- In an exoskeleton's thigh, a 20 mm rod slides inside a 30 x 2 mm tube. This part holds the rod's lower bearing in the end of that tube.
- Datum: the tube's lower end, z = 0, positive up into the tube. Tube bore 26 mm.
- Bearing: a plain bush, 20 mm bore, 22 mm outside, 15 mm long, pressed in.
- The rod moves 21 mm in all and goes right through.
- A split collar, 14 mm wide, clamps the outside of the tube with its middle at z = 10.
- Another joint comes up to 17 mm below the tube's end.
- The knee's 60 N m is taken between this bush and a second one 128 mm above: 470 N on each.
- Dust and light rain. Ten a year.

With 470 N on 20 x 15 mm the bush sees 1.6 MPa, so fit matters more than strength. What limits the part is the 2 mm between the bush and the tube's bore. I turn it from 7075-T6.

Its spigot is 25.85 mm in diameter, which leaves a thin, even gap for adhesive in the 26 mm bore. It reaches 20 mm into the tube. The collar grips from z = 3 to 17, so the spigot backs the tube's wall along the whole clamp.

A 2 mm rim, flush with the tube at 30 mm, stops the sleeve at the right depth and projects far less than the 17 mm available. The bush's seat starts at the rim's face and ends at a shoulder 15 mm in. Above it the bore is 20.5 mm, so the rod runs only on the bush.

The model, in CadQuery:

```python
"""Slide sleeve. Holds the lower bush in the end of the thigh tube, z = 0."""

import cadquery as cq

LEAD_IN = 0.5
TUBE_D, TUBE_WALL = 30, 2  # prosthetic pylon tube, 30 mm
TUBE_SPIGOT = TUBE_D - 2 * TUBE_WALL - 0.15
ROD_D = 20
SLIDE_BUSH = (22, 15)
SLEEVE_L = 22
SLEEVE_RIM = 2

seat, deep = SLIDE_BUSH
high, bore = SLEEVE_L - SLEEVE_RIM, ROD_D + 0.5

result = (
    cq.Workplane("XY", origin=(0, 0, -SLEEVE_RIM))
    .circle(TUBE_D / 2)
    .extrude(SLEEVE_RIM)
    .faces("<Z")
    .edges()
    .chamfer(LEAD_IN)
    .faces(">Z")
    .workplane()
    .circle(TUBE_SPIGOT / 2)
    .extrude(high)
    .faces(">Z")
    .edges()
    .chamfer(LEAD_IN)
    .faces("<Z")
    .workplane()
    .cboreHole(bore, seat, deep)
    .faces("<Z")
    .edges(cq.selectors.RadiusNthSelector(0))
    .chamfer(0.3)
)
```
